Please design the rear housing of one surge-protector pole; poles stand at 36 mm pitch. Datum: middle of the rail's front face; y to the rear, z up. Sizes in mm.

- Rail: 35 high, lips 1 thick, mounting plate at y = 7.5. The top hooks on by tilting.
- Three branch blocks: 31.1 wide together, 40 high, rear at y = -2.
- Two copper bars, 31.3 x 8.2 x 2.28: fronts y = -19, centres z = ±26.
- Wire clamps, 13.2 wide, 11 long, backs sliding to y = -5, 6 wide tails to -1.1: (x, z) = (±9, 36), (-9, -36). Wires of 6.9 enter endwise and pull 135 N; a 7.1 x 2.28 pin joins the lower one, which is earth.
- Cover: skirt 33.9 x 88 inside; seam y = -27.5, but -20 within z = ±24.5. Its 5.6 x 2.4 snap windows: sides (y, z) = (-30.8, ±35.2), (-23.3, ±17.3); ends x = ±7, y = -30.8.
- Sliding rail catch, 14 wide, 3 travel, with 3.2 x 14 spring, below.
- Spring clips, 12 wide, join neighbours' rear walls at z = ±32.

Live parts inside: IP20, 40 °C. 80,000 yearly.

The part must insulate, locate copper and grip the rail, so I mould it in flame-retardant PA6 V0, with 0.5° draft and slides for the undercuts.

The rail recess is 35.4 mm high. A fixed hook, 1.8 mm deep, catches behind the upper lip, and the foot above it falls away by 4.5°, so that it clears the mounting plate while the pole is tilted on.

Inside, cross walls lead the branch blocks in. Each bar lies on ledges, snug between a cross wall and the finned middle wall; these take the wire's pull. Ribs keep the clamps from turning with their screws. Line entries are 7.2 mm round: enough for the 6.9 mm wire, too small for a finger to reach the clamp.

Twelve barbs, 0.8 mm high, catch in the cover's windows. At the back, a channel with two side grooves guides the catch, a post seats its spring, and small beads give the clips a hold.

The model, in CadQuery:

```python
"""Base."""

from math import copysign, radians, tan
import cadquery as cq

POLE_PITCH = 36
WIDTH = 35.9
HEIGHT = 90
BACK = 5
BACK_R = 2
SEAM_END, SEAM_MID, SEAM_END_Z, SEAM_MID_Z = -27.5, -20, 27, 24.5
WALL = 2
FLOOR = -2
RIB = 1.6
DRAFT = 0.5
PLAY = 0.2
FIT = 0.1
ROOM_W, ROOM_H = 31.3, 85.4  # at the floor
LAND, INSIDE_R = 0.5, 0.5  # flat at the tip of barbs and wedges, inside corners
SKIRT, LAP = 1, 7  # the cover's skirt laps over the base's lip
LIP_X, LIP_Z = WIDTH / 2 - SKIRT - PLAY, HEIGHT / 2 - SKIRT - PLAY
SNAP_W, SNAP_L, SNAP_INSET, BARB = 2.4, 5.6, 3.3, 0.8
SNAPS = [(y - SNAP_INSET, s * z) for y, z in ((SEAM_END, 35.2), (SEAM_MID, 17.3)) for s in (1, -1)]
END_SNAPS = [(x, SEAM_END - SNAP_INSET) for x in (-7, 7)]  # they take the thrust of a screw that is backed out too far
SLACK = 0.3  # where the tolerances of several pieces add up
RECESS, LIP_SLOT, REACH, HOOK_LAND, MOUTH_Z = 35.4, 1.2, 1.8, 0.7, 20.5
HOOK_LEAD, BACK_SLOPE = (0.5, 1), 4.5  # lead-in of the hook, and degrees by which the upper foot falls away for tilting it on
FOOT_CORE_Z, FOOT_CORE_H = 32, 21.6
LATCH_W = 8
WING_W = 14
WING_T = 2.6
LATCH_Y = 0.3
LATCH_TRAVEL = 3
LATCH_END = -52
NIB_X = 7.4
NIB_ROOM = (2.5, 4.5)
GUIDE_TOP = -MOUTH_Z - LATCH_TRAVEL
SPRING_D = 3.2
POST_Z = -35.5
POST = (2.6, 3)
CLIP_W = 12
BEAD, BEAD_R, BEAD_Y = 0.25, 0.8, -1
CLIP_SEATS = [cq.Location((0, BACK - (FOOT_CORE_Z - MOUTH_Z) * tan(radians(BACK_SLOPE)), FOOT_CORE_Z), (1, 0, 0), BACK_SLOPE),
              cq.Location((0, BACK, -FOOT_CORE_Z))]
TERMINAL_X = 9
TERMINAL_Z = 36
TERMINALS = [(-TERMINAL_X, TERMINAL_Z), (TERMINAL_X, TERMINAL_Z), (-TERMINAL_X, -TERMINAL_Z)]
THROAT_D = 7.2  # line entries: the IEC 60529 finger enters 2.3, and a rigid 25 mm2 core is 6.9 across at most
EARTH_MOUTH_W = 7.8
BAR_Y = -19
BAR_T = 2.28
SPINE_Z = 26
SPINE_H = 8.2
BAR_BACK = BAR_Y + BAR_T
CAGE_W = 8.6
CAGE_L = 11
CAGE_T = 2.28
CAGE_R = 1.15
OPENING = 9.4
GUARD_W = 6
GUARD_POCKET = 1
GUARD_ROOT = CAGE_L / 2 - CAGE_T - CAGE_R - LAND
CARRIER_H = 40
FIN = 1


def at_x(x):
    """Sketch plane (y, z) that extrudes to the right."""
    return cq.Plane.named("YZ", (x, 0, 0))


def at_y(y):
    """Sketch plane (x, z) that extrudes to the front."""
    return cq.Plane.named("XZ", (0, y, 0))


def at_z(z):
    """Sketch plane (x, y) that extrudes upwards."""
    return cq.Plane.named("XY", (0, 0, z))


def span(plane, u0, u1, v0, v1, depth, taper, r=0):
    """A drafted block on a rectangle between limits, with corners of radius r."""
    (u0, u1), (v0, v1) = sorted((u0, u1)), sorted((v0, v1))
    wires = []
    for inset, w in ((0, 0), (abs(depth) * tan(radians(taper)), depth)):
        wire = cq.Wire.makePolygon([cq.Vector(u0 + inset, v0 + inset, w), cq.Vector(u1 - inset, v0 + inset, w),
                                    cq.Vector(u1 - inset, v1 - inset, w), cq.Vector(u0 + inset, v1 - inset, w)], close=True)
        wires.append(wire.fillet2D(r - inset, wire.Vertices()) if r else wire)
    return cq.Workplane(obj=cq.Solid.makeLoft(wires, True).moved(cq.Location(plane)))


def drafted(plane, corners, depth, taper):
    """A drafted prism on a polygon; its corners stay sharp."""
    foot = cq.Wire.makePolygon([cq.Vector(u, v, 0) for u, v in corners], close=True)
    head = foot.offset2D(-abs(depth) * tan(radians(taper)), "intersection")[0].translate(cq.Vector(0, 0, depth))
    return cq.Workplane(obj=cq.Solid.makeLoft([foot, head], True).moved(cq.Location(plane)))


def slab(plane, corners, half):
    """A straight prism that reaches half its thickness to both sides of the plane."""
    return cq.Workplane(plane).workplane(offset=-half).polyline(corners).close().extrude(2 * half)


def both_sides(half):
    """The right half of an outline, completed by its mirror image."""
    return half + [(-u, v) for u, v in reversed(half)]


def behind_seam(lap=0):
    """All that lies behind the stepped seam, moved forward by lap."""
    half = [(SEAM_MID - lap, SEAM_MID_Z - lap / 3), (SEAM_END - lap, SEAM_END_Z - lap / 3),
            (SEAM_END - lap, HEIGHT), (HEIGHT, HEIGHT)]
    return slab(at_x(0), half + [(y, -z) for y, z in reversed(half)], WIDTH)


def end_cores():
    """The wire entries and the grooves for the latch's wings."""
    mouth = cq.Plane((-TERMINAL_X, BAR_BACK + OPENING / 2 - PLAY, -ROOM_H / 2), (1, 0, 0), (0, 0, -1))
    cores = span(mouth, -EARTH_MOUTH_W / 2, EARTH_MOUTH_W / 2, -OPENING / 2, OPENING / 2, 2 * WALL, -10, INSIDE_R)
    for x, z in TERMINALS:
        if z > 0:
            entry = cq.Solid.makeCone(THROAT_D / 2, THROAT_D / 2 + 2 * WALL * tan(radians(2 * DRAFT)), 2 * WALL,
                                      cq.Vector(x, BAR_BACK + THROAT_D / 2, ROOM_H / 2), cq.Vector(0, 0, 1))
            cores = cores.union(cq.Workplane(obj=entry))
    for s in (1, -1):
        cores = cores.union(span(at_z(GUIDE_TOP + FIT), s * (LATCH_W / 2 - LAND), s * (WING_W + SLACK) / 2,
                                 0, LATCH_Y + WING_T + PLAY, LATCH_END - GUIDE_TOP, -DRAFT))
    return cores


def latch_channel():
    """The latch's bed; it widens at its end round the two nibs on which the latch parks."""
    bottom, (wide, high) = -HEIGHT / 2, NIB_ROOM
    half = [(NIB_X, LATCH_END), (NIB_X, bottom + LAND), (NIB_X + wide, bottom + WALL),
            (NIB_X + wide, bottom + high), (LATCH_W / 2 + PLAY, bottom + high), (LATCH_W / 2 + PLAY, GUIDE_TOP),
            (WING_W / 2 + PLAY, GUIDE_TOP), (WING_W / 2 + PLAY, 0)]
    return drafted(at_y(LATCH_Y - FIT), both_sides(half), -BACK, -DRAFT)


def base_block():
    """The base's outer shape, before the rail's recess is cut."""
    top, rim = HEIGHT / 2, SEAM_END - LAP
    side = [(rim, -top), (BACK, -top), (BACK, MOUTH_Z), (BACK - (top - MOUTH_Z) * tan(radians(BACK_SLOPE)), top), (rim, top)]
    return (slab(at_x(0), side, WIDTH / 2)
            .edges("|X").filter(lambda e: e.Center().y > 0 and abs(e.Center().z) > LIP_Z).fillet(BACK_R))


def barb(lip, y):
    """Section of a barb for the cover, as (distance from the middle, y)."""
    catch = y + SNAP_W / 2 - PLAY
    return [(lip, catch), (lip + BARB, catch), (lip + BARB, catch - LAND), (lip, y - SNAP_W / 2)]


rim, seat, cage_half = SEAM_END - LAP, RECESS / 2, CAGE_W / 2 + CAGE_T
base = base_block().intersect(behind_seam())

# Lip and room
base = base.union(cq.Workplane(at_y(FLOOR)).rect(2 * LIP_X, 2 * LIP_Z).extrude(FLOOR - rim))
base = base.intersect(behind_seam(LAP))
base = base.cut(span(at_y(FLOOR), -ROOM_W / 2, ROOM_W / 2, -ROOM_H / 2, ROOM_H / 2, -rim, -DRAFT, INSIDE_R))

# Barbs for the cover
for s in (1, -1):
    for y, z in SNAPS:
        base = base.union(slab(at_z(z), [(s * u, v) for u, v in barb(LIP_X, y)], SNAP_L / 2 - PLAY))
    for x, y in END_SNAPS:
        base = base.union(slab(at_x(x), [(v, s * u) for u, v in barb(LIP_Z, y)], SNAP_L / 2 - PLAY))

# Ledges under the bars
inner, outer = SPINE_Z - SPINE_H / 2 + FIT / 2, SPINE_Z + SPINE_H / 2 - FIT / 2
ledge_w, ledge_top = WIDTH - WALL * 1.5, TERMINAL_Z - CAGE_L / 2 - FIT
ledge = drafted(at_y(FLOOR), both_sides([(RIB / 2, inner - LAND), (RIB / 2, ledge_top - RIB),
                                         (ledge_w / 2, ledge_top - RIB), (ledge_w / 2, ledge_top)]),
                FLOOR - BAR_BACK, DRAFT)
base = base.union(ledge).union(ledge.mirror("XY"))

# Cross walls lead the carriers in; each bar lies snug between one of them and the middle wall, which take the wire's pull
foot, lean = CARRIER_H / 2 + SLACK, (FLOOR - BAR_Y) * tan(radians(DRAFT))
wall = [(FLOOR, foot), (BAR_BACK, foot + lean), (BAR_Y - FIN, inner - 2 * LAND), (BAR_Y - FIN, inner - SLACK), (BAR_Y, inner - lean), (FLOOR, inner)]
for s in (1, -1):
    base = base.union(slab(at_x(0), [(y, s * z) for y, z in wall], LIP_X - PLAY))

# A finned middle wall, the side walls and ribs beside the funnels guide the cages and stop them turning
fin, end = TERMINAL_X - cage_half - PLAY, TERMINAL_Z + CAGE_L / 2 + PLAY
guide_h = FLOOR - rim - LAND
middle = drafted(at_y(FLOOR), both_sides([(fin, outer), (fin, outer + RIB), (RIB / 2, outer + RIB), (RIB / 2, end - 2 * RIB),
                                          (fin, end - 2 * RIB), (fin, end - RIB), (RIB / 2, end - RIB), (RIB / 2, LIP_Z - PLAY)]),
                 guide_h, DRAFT)
base = base.union(middle).union(middle.mirror("XY"))
for s in (1, -1):
    for t in (1, -1):
        base = base.union(span(at_y(FLOOR), s * (TERMINAL_X + CAGE_W / 2 + PLAY), s * (LIP_X - PLAY),
                               t * end, t * (LIP_Z - PLAY), guide_h, DRAFT))
for s in (1, -1):
    base = base.cut(slab(at_z(0), [(s * RIB / 2, rim), (s * fin, rim), (s * fin, rim + 2 * WALL)], end))

# Stops under the open cages, and pockets for their guards
for x, z in TERMINALS:
    base = base.union(span(at_y(FLOOR), x - RIB / 2, x + RIB / 2, copysign(outer - LAND, z), z + copysign(GUARD_ROOT, z),
                           FLOOR - (BAR_BACK + OPENING + CAGE_T), DRAFT))
pockets = (cq.Workplane(at_y(FLOOR))
           .pushPoints([(x, z + copysign(CAGE_L - CAGE_T, z) / 2) for x, z in TERMINALS])
           .rect(GUARD_W + 2 * LAND, CAGE_T + 2 * LAND).extrude(-GUARD_POCKET)
           .edges("|Y").fillet(INSIDE_R))
base = base.cut(pockets).cut(end_cores())

# Rail recess with the fixed hook
recess = [(0, seat), (0, -seat), (LIP_SLOT, -seat), (BACK, -MOUTH_Z), (BACK + 1, -MOUTH_Z),
          (BACK + 1, MOUTH_Z), (BACK, MOUTH_Z), (LIP_SLOT + HOOK_LEAD[0] + HOOK_LAND, seat - REACH),
          (LIP_SLOT + HOOK_LEAD[0], seat - REACH), (LIP_SLOT, seat - REACH + HOOK_LEAD[1]), (LIP_SLOT, seat)]
half = drafted(at_x(0), recess, POLE_PITCH / 2, -DRAFT)
base = base.cut(half).cut(half.mirror("YZ"))

# Channel for the latch, and cores in the feet
base = base.cut(latch_channel())
for x, z in ((RIB / 2, FOOT_CORE_Z), (WING_W / 2 + WALL, -FOOT_CORE_Z)):
    for s in (1, -1):
        base = base.cut(span(at_y(BACK), s * x, s * (WIDTH / 2 - WALL), z - FOOT_CORE_H / 2, z + FOOT_CORE_H / 2,
                             BACK, 2 * DRAFT, 2 * INSIDE_R))

# Beads behind which the pole clips catch
for clip_seat in CLIP_SEATS:
    for s in (1, -1):
        bead = (cq.Workplane(at_z(-CLIP_W / 2)).center(s * (WIDTH / 2 - WALL + BEAD_R - BEAD), BEAD_Y)
                .circle(BEAD_R).extrude(CLIP_W))
        base = base.union(cq.Workplane(obj=bead.val().moved(clip_seat)))

# Post for the latch's spring
base = base.union(cq.Workplane(at_y(LATCH_Y + SPRING_D - LAND)).center(0, POST_Z - POST[1] / 2).rect(*POST).extrude(SPRING_D))

result = base
```
